Please design the tail of a toy mouse that drives about on the floor. It should look ringed and tapering, stand out at least 70 mm behind the body, curve to one side and never drag.

Datum: the centre of the root, on the inner face of a 1.35 mm chassis wall. The root's axis runs rearward, 21.5 mm above the floor, and climbs 3°. The wall has a slot 5 mm wide, open at the top, and behind it a level pocket 8.3 mm wide. The body closes down from above on a diameter of 5.8 mm just outside the wall. The fur ends about 9 mm behind the datum.

Children will bend it double and lift the toy by its root, with perhaps 20 N. We need 100,000 a year.

Being bent double rules out a stiff plastic, so the tail is moulded in TPE. The root drops into the slot without a fastener: a 5 mm neck, with an 8 mm square flange 3 mm thick in the pocket behind. At 20 N the neck sees 20 / 19.6 = 1.0 MPa.

The curve lies in one plane, which lets the mould part along it. That plane is rolled 45° when fitted, with the tip up, so one bend gives both the sideways sweep and a rise away from the floor. The flange is turned 45° to the curve, so it sits level in the pocket and holds that roll. Rolled the other way, the tip would fall 23 mm from the root's axis and clear the floor by 2 mm as moulded. That is too little. In a TPE of 60 Shore A, at about 3.6 MPa, the tail's own 1 g bends the tip down by 5 to 6 mm, as the grooves soften it. The neck's play in the wall, 1.9 - 1.35 = 0.55 mm, can let it drop up to 7 mm more, so it would drag. Turned up, the tip stands 23 mm above the root's axis and clears the floor by 2 + 2 x 23 = 48 mm as moulded, or 48 - 6 - 7 = 35 mm with sag and play. As the flange is square, the pocket also takes the tail with its tip down, so the fitter must see that it points up. It will sag under its own weight, so that gap must be tested.

The body tapers from 5.8 to 2.2 mm, with 44 ring grooves 0.3 mm deep. The grooves leave about 1.6 mm near the tip, which will tear well before the root does.

The model, in CadQuery:

```python
"""Tail, drawn before its 45 degree roll, which turns the tip up. x runs forward along the root's axis; the datum, on the chassis wall that forms the saddle, lies at x = -30."""

import cadquery as cq

WALL = 1.4
TAIL_ROLL = -45  # about x, so the curve rises as it sweeps aside
TAIL_PATH = [(-37, 0), (-48, -2.5), (-60, -5.5), (-71, -8), (-80, -11), (-88, -14.5), (-103, -23.5), (-115, -32.5)]
TAIL_ROOT_D, TAIL_TIP_D, TAIL_RINGS, TAIL_GROOVE = 5.8, 2.2, 44, 0.3
SADDLE_X, TAIL_NECK_D, TAIL_FLANGE, TAIL_FLANGE_T = -30, 5, 8, 3

points = [cq.Vector(*p) for p in TAIL_PATH]
path = cq.Edge.makeSpline(points, tangents=[cq.Vector(-1, 0), points[-1] - points[-2]])


def ring(plane, d):
    return cq.Workplane(plane).circle(d / 2).val()


def across(x):
    return cq.Plane((x, 0, 0), (0, 0, 1), (-1, 0, 0))


def path_plane(along):
    return cq.Plane(path.positionAt(along), (0, 0, 1), path.tangentAt(along))


rings = [ring(across(SADDLE_X - WALL - 0.3), TAIL_ROOT_D)]
for k in range(TAIL_RINGS):
    for step, groove in ((0, 0), (0.5, 0), (0.75, TAIL_GROOVE)):
        along = (k + step) / TAIL_RINGS
        d = TAIL_TIP_D + (TAIL_ROOT_D - TAIL_TIP_D) * (1 - along) ** 1.3 - 2 * groove
        rings.append(ring(path_plane(along), d))

tip = cq.Workplane(path_plane(1)).sphere(TAIL_TIP_D / 2)

# neck and square flange for the saddle
neck = cq.Workplane(across(SADDLE_X + 0.2)).circle(TAIL_NECK_D / 2).extrude(WALL + 1)
flange = (
    cq.Workplane(across(SADDLE_X + 0.2))
    .placeSketch(cq.Sketch().rect(TAIL_FLANGE, TAIL_FLANGE, angle=TAIL_ROLL).vertices().fillet(1))
    .extrude(-TAIL_FLANGE_T)
)

tail = cq.Workplane(obj=cq.Solid.makeLoft(rings, True)).union(tip).union(neck).union(flange)

result = tail
```
